This is the left side wall of a transport cart's body. It closes the side and braces the frame, but carries no payload. Sizes are in mm from the cart's middle (x, rearward positive) and the floor (z).

- Deck underside: z 650. End walls: outer faces at x ±990, lower edges at z 110. The front one leans back 10° above z 524.
- Wheels: 320 across, axes at x ±605, z 160. They rise 32 and are removed sideways through this wall.
- Lifting plates, 10 thick, end in this wall at x ±605, z 498.5 to 585.5. A hand must fit a shackle on either side.
- Door: 440 × 352, centred at x 0, z 387; it bears through this wall on a seat behind it.
- Charging socket: 52 thread at x 296, z 330.
- Bumper: M5 screws at x −320, 0 and 320, and a 10 mm cable gland at x −260, all at z 137.
- Scanner recess: the last 80 at the rear, z 162 to 292.

Indoor use; 50 a year.

Everything here is an opening in one plane, so the wall is a single flat blank of 3 mm S235, laser-cut, stitched to the frame and painted with it. At 1,980 × 540 mm it fits a 2 m sheet.

The wheel arches have a 200 mm radius about the wheel's axis and run straight down below it. At full rise the wheel's top is at 352 mm and the arch's at 360, so 8 mm remains. The same opening lets the wheel out. Its feet are rounded to 35 mm, so that no sharp corner stands at ankle height.

The windows for the lifting plates are 220 × 88 mm, which leaves 105 mm for a hand on each side of the plate. The door's cut-out is 446 × 358 mm, a 3 mm gap all round.

The socket's 52.5 mm hole keeps 47 mm of sheet between itself and the door. The front edge follows the end wall's lean, and the rear notch matches the scanner's recess.

The part in FreeCAD (millimetres):

```python
"""Left skin."""

import FreeCAD as App
import Part
from FreeCAD import Vector
from math import radians, tan

HEIGHT = 690
RIM_H = 40
DECK_Z = HEIGHT - RIM_H
BODY_Y = 990
SKIRT_Z = 110
SHEET = 3
CREASE_Z, LEAN = 524, 10  # the front skin leans back above the crease
AXLE_Y, ARCH_R, ARCH_FOOT_R = 605, 200, 35
WINDOW_L, WINDOW_H, WINDOW_R, WINDOW_Z = 220, 88, 18, 542
NOTCH, NOTCH_H, NOTCH_Z = 80, 130, 227  # for a corner scanner
HATCH_Z = 387
DOOR = (440, 352)
DOOR_GAP = 3
HATCH_CUTOUT = [side + 2 * DOOR_GAP for side in DOOR]
CHARGE_AT = (296, 330)  # the charging socket is in the left skin
EDGE_Z = 137
SIDE_EDGE_SCREWS = (-320, 0, 320)
EDGE_LEAD = -260
CABLE_HOLE = 12
GAUGE_HOLE = 52.5
WHEEL_R = 160
CLEAR = {3: 3.4, 4: 4.5, 5: 5.5, 6: 6.6, 8: 9, 10: 11, 12: 13.5, 16: 17.5, 20: 21}


def corners(shape, *places):
    """The upright edges of the sheet at the given (x, y) places."""
    mids = [Vector(x, y, SHEET / 2) for x, y in places]
    return [e for e in shape.Edges if any(e.CenterOfMass.distanceToPoint(p) < 0.01 for p in mids)]


def arch(x):
    """A wheel arch, round above the wheel centre and straight below it."""
    left, right = x - ARCH_R, x + ARCH_R
    foot_left, foot_right = Vector(left, 0, 0), Vector(right, 0, 0)
    spring_left, spring_right = Vector(left, WHEEL_R, 0), Vector(right, WHEEL_R, 0)
    wire = Part.Wire([
        Part.makeLine(foot_left, foot_right),
        Part.makeLine(foot_right, spring_right),
        Part.Arc(spring_right, Vector(x, WHEEL_R + ARCH_R, 0), spring_left).toShape(),
        Part.makeLine(spring_left, foot_left),
    ])
    return Part.Face(wire).extrude(Vector(0, 0, SHEET))


def rectangle(x, y, length, height, radius=0):
    """A block centred on (x, y), with rounded corners if a radius is given."""
    box = Part.makeBox(length, height, SHEET, Vector(x - length / 2, y - height / 2, 0))
    if radius:
        box = box.makeFillet(radius, [e for e in box.Edges if e.BoundBox.ZLength > SHEET / 2])
    return box


def hole(x, y, diameter):
    return Part.makeCylinder(diameter / 2, SHEET, Vector(x, y, 0))


LEAN_BACK = (DECK_Z - CREASE_Z) * tan(radians(LEAN))


def side_skin(notch_end, sockets=()):
    """Drawn with x along the vehicle and y up; notch_end is the end that has a corner scanner."""
    points = [(-BODY_Y, SKIRT_Z), (BODY_Y, SKIRT_Z), (BODY_Y, DECK_Z), (LEAN_BACK - BODY_Y, DECK_Z), (-BODY_Y, CREASE_Z)]
    outline = Part.makePolygon([Vector(x, y, 0) for x, y in points + points[:1]])
    skin = Part.Face(outline).extrude(Vector(0, 0, SHEET))
    skin = skin.cut([arch(-AXLE_Y), arch(AXLE_Y)])
    feet = corners(skin, *[(u * AXLE_Y + v * ARCH_R, SKIRT_Z) for u in (-1, 1) for v in (-1, 1)])
    skin = skin.makeFillet(ARCH_FOOT_R, feet)

    cutouts = [rectangle(x, WINDOW_Z, WINDOW_L, WINDOW_H, WINDOW_R) for x in (-AXLE_Y, AXLE_Y)]
    cutouts.append(rectangle(notch_end * BODY_Y, NOTCH_Z, 2 * NOTCH, NOTCH_H))
    cutouts.append(rectangle(0, HATCH_Z, *HATCH_CUTOUT, 2))
    cutouts += [hole(x, y, GAUGE_HOLE) for x, y in sockets]
    cutouts += [hole(x, EDGE_Z, CLEAR[5]) for x in SIDE_EDGE_SCREWS]
    cutouts.append(hole(EDGE_LEAD, EDGE_Z, CABLE_HOLE))
    return skin.cut(cutouts)


def make_left_skin():
    return side_skin(1, [CHARGE_AT])


result = make_left_skin()
Part.show(result)
```
